This part is the floor and rear wall of a switchgear bay 800 mm wide, and it helps to carry the gas tank above. Measure from the bay's middle (x), the cover face (y) and the floor (z). Side walls stand at x = ±398, for welding. The tank's underside is at z = 450 and its front at y = 260; its front edge brings about 1.5 kN. Two transformers of 34 and 36 kg slide in from the front on feet 300 mm wide, centred at x = ±190. Each takes two M5 screws, at x = ±90 and ±290, y = 62, and its foot has grooves over them. M12 foundation bolts stand at x = ±370, y = 70 and 190. The room is indoor and sometimes damp; 150 are needed a year.

One folded sheet does the work of floor, rear wall and tank seat. It is 2 mm galvanised steel, laser cut flat and bent three times, 796 mm wide to fit between the side walls. The rear wall stands at y = 260 to 262, and its top flange runs 39 mm back under the tank. As a strip 448 mm high it would buckle at about π² × 210,000 × 531 / 448² = 5.5 kN, even without the side walls' help.

An 18 mm lip stiffens the front edge, but transformers can't slide over it. I cut it away over the middle 728 mm, which clears both feet, and keep a stub at each end. Plain 2 mm sheet holds too little M5 thread, so each screw hole is drawn up into a collar, 3.8 mm long in all. The foundation holes are 14 mm.

The model, in build123d:

```python
"""Short floor pan. Floor and back of the cable bays; its top flange carries the tank"""

import math
from build123d import *

PANEL_W, NARROW_W = 420, 400
SHORT_W, LONG_W = 2 * NARROW_W, 3 * PANEL_W  # a block is the panels that share a tank
SHEET = 2  # frame and covers; every sheet is bent at an inside radius of one thickness
COLLAR_H = 1.8  # extruded round each M5 thread in sheet
POST_W = 36
FLOOR_LIP_Y, FLOOR_LIP_H = 10, 18
CABLE_Y = 140
CT_Z = 270
CT_SCREWS = [(-70, 42), (70, 42)]
TANK_Y = (260, 910)
TANK_Z = (450, 1490)
BUSHING_U = (120, 0, -120)
STATION_X = (SHORT_W - PANEL_W) / 2  # from the block's middle to each transformer's
TRANSFORMER_FEET = [(-100, -78), (100, -78)]


def off(place, across, up):
    return place[0] + across, place[1] + up


def datums(w):
    """The panels' datums, from the middle of a block of that width."""
    return [-PANEL_W, 0, PANEL_W] if w == LONG_W else [s * (w - PANEL_W) / 2 for s in (-1, 1)]


CUT = Mode.SUBTRACT
UP = (Align.CENTER, Align.CENTER, Align.MIN)


def side(x):
    return Plane.YZ.offset(x)


def pads(w, h, *places, r=0, mode=Mode.ADD):
    with Locations(*(places or [(0, 0)])):
        RectangleRounded(w, h, r, mode=mode) if r else Rectangle(w, h, mode=mode)


def band(points, t, radius, aside=0):
    """A face of width t along a line whose corners have that radius, or aside from it."""
    line, faces = [Vector(*p) for p in points], []
    ways = [(b - a).normalized() for a, b in zip(line, line[1:])]
    lefts = [Vector(-w.Y, w.X) for w in ways]
    for shift in (aside + t / 2, aside - t / 2):
        start = here = line[0] + lefts[0] * shift
        edges = []
        for k, corner in enumerate(line[1:-1]):
            hand = math.copysign(1, ways[k].cross(ways[k + 1]).Z)
            setback = radius * math.tan(math.radians(ways[k].get_angle(ways[k + 1])) / 2)
            centre = corner - ways[k] * setback + lefts[k] * (hand * radius)
            arc = [centre + n.normalized() * (shift - hand * radius) for n in (lefts[k], lefts[k] + lefts[k + 1], lefts[k + 1])]
            edges += [Edge.make_line(here, arc[0]), Edge.make_three_point_arc(*arc)]
            here = arc[2]
        end = line[-1] + lefts[-1] * shift
        faces.append((start, end, edges + [Edge.make_line(here, end)]))
    (a0, a1, left), (b0, b1, right) = faces
    return Face(Wire([*left, Edge.make_line(a1, b1), *right, Edge.make_line(b0, a0)]))


def folded(points, t, r=None):
    """The section of a sheet of thickness t, bent along this centre line at the inside radius r."""
    add(band(points, t, (r or t) + t / 2))


def block(x0, x1, y0, y1, z0, z1, mode=Mode.ADD):
    with Locations(((x0 + x1) / 2, (y0 + y1) / 2, (z0 + z1) / 2)):
        Box(abs(x1 - x0), abs(y1 - y0), abs(z1 - z0), mode=mode)


def peg(d, z0, z1, *places, mode=Mode.ADD):
    """Round, along z, at places (x, y)."""
    with Locations(*[(x, y, z0) for x, y in places or [(0, 0)]]):
        Cylinder(d / 2, z1 - z0, align=UP, mode=mode)


def drill(d, z0, z1, *places):
    peg(d, z0, z1, *places, mode=CUT)


def collars(way, *mouths):
    """Tapped M5, extruded that way through the sheet."""
    for mouth in mouths:
        for d, mode in ((5 + SHEET, Mode.ADD), (5, CUT)):
            add(Solid.make_cylinder(d / 2, SHEET + COLLAR_H, Plane(mouth, z_dir=way)), mode=mode)


def transformer_bolts():
    return [off(foot, x, CABLE_Y) for x in (-STATION_X, STATION_X) for foot in TRANSFORMER_FEET]


w = SHORT_W

back, top = TANK_Y[0] + 1, TANK_Z[0] - 1
with BuildPart() as floor:
    with BuildSketch(side(0)):
        folded([(FLOOR_LIP_Y + 1, FLOOR_LIP_H), (FLOOR_LIP_Y + 1, 1), (back, 1), (back, top), (back + 40, top)], SHEET)
    extrude(amount=w / 2 - SHEET, both=True)
    if w == LONG_W:
        drill(14, 0, SHEET, *[(u + s * 130, 42) for u in datums(w) for s in (-1, 1)])  # foundation bolts M12
        with BuildSketch():  # one opening for three cables, so that no iron rings a phase
            pads(2 * BUSHING_U[0] + 70, 70, *[(u, CABLE_Y) for u in datums(w)], r=5)
        extrude(amount=SHEET, mode=CUT)
        collars((0, -1, 0), *[(u + x, TANK_Y[0] + SHEET, CT_Z + z) for u in datums(w) for x, z in CT_SCREWS])
    else:
        drill(14, 0, SHEET, *[(s * (w / 2 - 30), y) for y in (70, 190) for s in (-1, 1)])  # foundation bolts M12, beside the transformers
        block(POST_W - w / 2, w / 2 - POST_W, 0, FLOOR_LIP_Y + 3 * SHEET, 0, FLOOR_LIP_H, CUT)  # the transformers slide in here
        collars((0, 0, 1), *[(x, y, 0) for x, y in transformer_bolts()])

result = floor.part
```
